Upper case for a bench titrator, 240 x 370 mm, over a base with mains inside. Origin at bench level under the case's middle: x right, y rearward, mm.

- Base: joint at z 19 in front, rising 8° rearward. Its lip is 2 high and starts 1.6 inside the outer face. Screw towers end at (±90,-160,29), (±91,26,75), (±107,140,75).
- Glass 224 x 140 x 1.1 on 0.5 tape, tilted 14° about (0,-83,64); its middle lies 2 up the slope from there. Screen behind it 152.4 x 91.4, centred on that point; its straps fix at (±62,-142,40), (±62,-18,66).
- Power key 17 x 14 at (0,-166), flange top at z 35; its board fixes at x ±17, z 27.
- Upright lamp bar 3 x 23, z 110.
- Deck on z 128, behind y 5; screws (±106,45), (-104,168), (60,168). Drives pass through x -98 to 63, y 44 to 131.
- M8 cell post at (96,163), carrying 4.6 N m (50 N at 92 mm).

Spilt methanol and ethanol reach it. 1,000 a year.

This case carries the screen, key and deck, and has mains beneath it, so I mould it in flame-retardant ABS with 3 mm walls. Methanol or ethanol left standing can craze ABS that is under strain, so spills must be wiped off; the screw bosses and the post's hole, where the strain is, lie inside the case or under the deck. Liquid running down the desk can still get in round the key and wet its board's two bosses, where no cloth reaches. A thin silicone cap, glued into the shallow recess round the key and loose over it, must close that gap. The outer faces draft 1° away from the joint.

At the joint the inner half of the wall is cut back 2.3 mm for the base's 2 mm lip, leaving 1.4 mm outside.

The glass recess is 1.6 mm deep: 1.1 mm glass plus 0.5 mm tape finish flush, with 1.4 mm of plastic behind.

A collar guides the key and ends at z 35.6, 0.6 mm above its flange, so the case never holds the switch down.

The ledge has a 173 x 116 mm hatch, which clears the drive by 3 mm at the side. A 2 mm rim round the ledge stands inside the deck's skirt, against liquid creeping in. The post gets its own 8.6 mm hole in the solid ledge beside the hatch.

The four rear screw towers are 50 mm long. They are cored from above to walls under 2 mm, because solid ones would sink.

The model, in CadQuery:

```python
"""Shell."""

from math import cos, radians, tan
import cadquery as cq

WALL = 3
DRAFT = 1
LIP_H = 2
WIDTH, DEPTH, CORNER = 240, 370, 14
SEAM_FRONT, SEAM_TILT = 19, 8
DESK_FRONT, DESK_TILT = 39, 14
STEP_Y, STEP_LEAN, LEDGE_Z, DECK_Z = 5, 8, 128, 136
CASE_SCREWS = [(s * x, y, z) for s in (-1, 1) for x, y, z in ((90, -160, 29), (91, 26, 75), (107, 140, 75))]
DECK_SCREWS = [(-106, 45), (106, 45), (-104, 168), (60, 168)]
HATCH = (-101, 72, 38, 154)  # opening in the shell under the deck
SCREEN_Y, SCREEN, MODULE = -83, (152.4, 91.4), (165, 104, 9)
GLASS = (224, 140, 1.1)
GLASS_UP = 2
RECESS = 1.6
STRAP_X = 62
STRAP_RUNS = (14, 108, 14)
STRAP_HOLE = 5
KEY_Y = -166
KEY = (17, 14)
KEY_SEAT = 35
KEY_GUARD = KEY_SEAT + 0.6  # the key lies on its switch with this much room under the shell, so that no tolerance holds it down
KEY_BOARD_Z = 27
KEY_SCREW_X = 17
LAMP_Z, LAMP = 110, (23, 3)
SHIELD, SHIELD_FOOT, RELIEF, KEY_BEZEL = (32, 20), 95, 0.4, 1.8  # shallow panels round the lamp and the key
SHEET = 1.5
BEND_R = 1.5
POST = (96, 163)


def slope(angle):
    return tan(radians(angle))


def tilted(at, angle):
    """A place turned about the x axis."""
    return cq.Location(at, (1, 0, 0), angle)


def rod(d, z0, z1, points):
    return cq.Workplane("XY", origin=(0, 0, z0)).pushPoints(points).circle(d / 2).extrude(z1 - z0)


def peg(d, root, tip, x=0, y=0, draft=DRAFT):
    """A drafted boss or core, d across at its tip."""
    radii = (d / 2 + abs(tip - root) * slope(draft), d / 2)
    r0, r1 = radii if tip > root else radii[::-1]
    return cq.Workplane(obj=cq.Solid.makeCone(r0, r1, abs(tip - root), cq.Vector(x, y, min(root, tip))))


def slab(x0, x1, y0, y1, z0, z1):
    return cq.Workplane("XY", origin=(x0, y0, z0)).box(x1 - x0, y1 - y0, z1 - z0, centered=False)


def rounded(w, h, r):
    return cq.Sketch().rect(w, h).vertices().fillet(r).reset()


def pad(w, h, r, z0, z1, x=0, y=0, taper=0):
    """A rounded rectangle, extruded from z0 to z1."""
    return cq.Workplane("XY", origin=(x, y, z0)).placeSketch(rounded(w, h, r)).extrude(z1 - z0, taper=taper)


def trim(body, plane, inset):
    """Cut away all that lies above the plane, once it is sunk by the inset."""
    return body.cut(cq.Workplane(plane).workplane(offset=-inset).rect(2000, 2000).extrude(1000))


def casing(walls, z0, z1, corner, inset):
    """The block inside four leaning walls (a point and the outward normal of each), with round corners."""
    body = slab(-300, 300, -300, 300, z0, z1)
    for at, normal in walls:
        body = trim(body, cq.Plane(at, (-normal[1], normal[0], 0), normal), inset)
    return body.edges().filter(lambda e: abs(e.tangentAt(0).z) > 0.9).fillet(corner - inset)


def flange(runs, angles, k):
    """Where run k of a folded sheet begins."""
    at = cq.Location((0, 0, 0))
    for run, angle in zip(runs[:k], angles):
        centre = SHEET + BEND_R if angle > 0 else -BEND_R
        at = at * tilted((0, run, centre), angle) * cq.Location((0, 0, -centre))
    return at


SEAM = tilted((0, -DEPTH / 2, SEAM_FRONT), SEAM_TILT)
SEAM_REAR = SEAM_FRONT + DEPTH * slope(SEAM_TILT)
DESK = tilted((0, SCREEN_Y, DESK_FRONT + (SCREEN_Y + DEPTH / 2) * slope(DESK_TILT)), DESK_TILT)
LAMP_AT = tilted((0, STEP_Y - (LEDGE_Z - LAMP_Z) * slope(STEP_LEAN), LAMP_Z), 90)
STRAP_BENDS = (DESK_TILT, -DESK_TILT)
STRAP = (
    DESK
    * cq.Location((0, -STRAP_RUNS[1] / 2, -WALL - MODULE[2] - SHEET))
    * flange(STRAP_RUNS, STRAP_BENDS, 1).inverse
)
STRAP_HOLES = [
    cq.Location((0, STRAP_HOLE, 0)),
    flange(STRAP_RUNS, STRAP_BENDS, 2) * cq.Location((0, STRAP_RUNS[2] - STRAP_HOLE, 0)),
]
STRAP_SCREWS = [
    (cq.Location((x, 0, 0)) * STRAP * hole).toTuple()[0] for x in (-STRAP_X, STRAP_X) for hole in STRAP_HOLES
]


def main_walls(way):
    """The four walls, drafted away from the sloping seam: up (1) for the shell, down (-1) for the base."""
    t = way * slope(DRAFT)
    sides = [((s * WIDTH / 2, -DEPTH / 2, SEAM_FRONT), (s, -t * slope(SEAM_TILT), t)) for s in (-1, 1)]
    return sides + [((0, DEPTH / 2, SEAM_REAR), (0, 1, t)), ((0, -DEPTH / 2, SEAM_FRONT), (0, -1, t))]


def step_block(z0, z1, inset):
    front = ((0, STEP_Y, LEDGE_Z), (0, -1, slope(STEP_LEAN)))
    return casing(main_walls(1)[:3] + [front], z0, z1, CORNER, inset)


def over_seam(low, high):
    corner = SEAM * cq.Location((-300, -100, low))
    return cq.Workplane(cq.Plane(corner)).box(600, 600, high - low, centered=False)


def shell_body(inset):
    body = trim(casing(main_walls(1), 0, 200, CORNER, inset), cq.Plane(DESK), inset)
    if not inset:
        body = body.faces(">Z").edges().chamfer(1.2)
    return body.cut(slab(-200, 200, 60, 200, 0, 200)).union(step_block(30, LEDGE_Z - inset, inset))


def desk_pocket(w, h, r, up, depth):
    """A pocket in the desk with upright walls, so that it leaves the mould."""
    floor = rounded(w, h, r).faces().val().moved(DESK * cq.Location((0, up, -depth)))
    return cq.Workplane(obj=cq.Solid.extrudeLinear(floor, cq.Vector(0, 0, depth + 2)))


def lamp_slot(play, z1, taper):
    return (
        cq.Workplane(cq.Plane(LAMP_AT * cq.Location((0, 0, -6))))
        .placeSketch(rounded(LAMP[1] + play, LAMP[0] + play, 1.2))
        .extrude(z1 + 6, taper=taper)
    )


def lamp_shield():
    """The shallow panel round the lamp, open at the top."""
    wide, narrow = SHIELD
    foot = SHIELD_FOOT - LEDGE_Z
    outline = (
        cq.Sketch()
        .polygon([(-narrow / 2, foot), (narrow / 2, foot), (wide / 2, 1), (-wide / 2, 1), (-narrow / 2, foot)])
        .vertices("<Y")
        .fillet(6)
        .reset()
    )
    at = tilted((0, STEP_Y, LEDGE_Z), 90 - STEP_LEAN) * cq.Location((0, 0, -RELIEF))
    return cq.Workplane(cq.Plane(at)).placeSketch(outline).extrude(2)


rebate = shell_body(WALL / 2 - 0.1).intersect(over_seam(-1, LIP_H + 0.3))

bosses = pad(KEY[0] + 4, KEY[1] + 4, 5, KEY_GUARD, 60, 0, KEY_Y, taper=-DRAFT)
for x, y, z in CASE_SCREWS:
    if y < STEP_Y:
        bosses = bosses.union(peg(8, 60, z, x, y))
for x, y, z in STRAP_SCREWS:
    bosses = bosses.union(peg(6, 80, z + SHEET, x, y))
for x in (-KEY_SCREW_X, KEY_SCREW_X):
    bosses = bosses.union(peg(6, 60, KEY_BOARD_Z, x, KEY_Y))
bosses = trim(bosses, cq.Plane(DESK), 2)

spigot = step_block(LEDGE_Z - 1, LEDGE_Z + LIP_H, WALL + 0.3).cut(
    pad(WIDTH - 14, DEPTH / 2 - STEP_Y - 12, CORNER - 5, LEDGE_Z - 2, DECK_Z, 0, (DEPTH / 2 + STEP_Y) / 2)
)

x0, x1, y0, y1 = HATCH
shell = shell_body(0).cut(shell_body(WALL)).cut(rebate).cut(over_seam(-100, 0))
shell = shell.union(bosses).union(spigot)
for x, y, z in CASE_SCREWS:
    if y > STEP_Y:
        shell = shell.union(peg(8, LEDGE_Z - 1, z, x, y)).cut(peg(4.5, LEDGE_Z + 1, z + 11.5, x, y))
    shell = shell.cut(rod(2.8, z, z + 11.5, [(x, y)]))
for x, y, z in STRAP_SCREWS:
    shell = shell.cut(rod(2.3, z, z + 9, [(x, y)]))
shell = (
    shell.cut(rod(2.3, KEY_BOARD_Z, KEY_BOARD_Z + 9, [(-KEY_SCREW_X, KEY_Y), (KEY_SCREW_X, KEY_Y)]))
    .cut(desk_pocket(GLASS[0] + 1, GLASS[1] + 1.2, 5.5, GLASS_UP, RECESS))
    .cut(desk_pocket(SCREEN[0] + 0.8, SCREEN[1] + 1.2, 0.5, -0.45, WALL + 0.2))
    .cut(pad(KEY[0] + 0.4, KEY[1] + 0.4, 3.2, KEY_SEAT - 1, 60, 0, KEY_Y, taper=-0.5))
    .cut(
        desk_pocket(
            KEY[0] + 2 * KEY_BEZEL,
            KEY[1] + 2 * KEY_BEZEL,
            3 + KEY_BEZEL,
            (KEY_Y - SCREEN_Y) / cos(radians(DESK_TILT)),
            RELIEF,
        )
    )
    .cut(lamp_slot(0.1, 3, -0.6))
    .cut(lamp_shield())
    .cut(pad(x1 - x0, y1 - y0, 8, LEDGE_Z - 4, LEDGE_Z + 1, (x0 + x1) / 2, (y0 + y1) / 2))
    .cut(rod(3.4, LEDGE_Z - 4, LEDGE_Z, DECK_SCREWS))
    .cut(rod(8.6, LEDGE_Z - 4, LEDGE_Z, [POST]))
)

result = shell
```
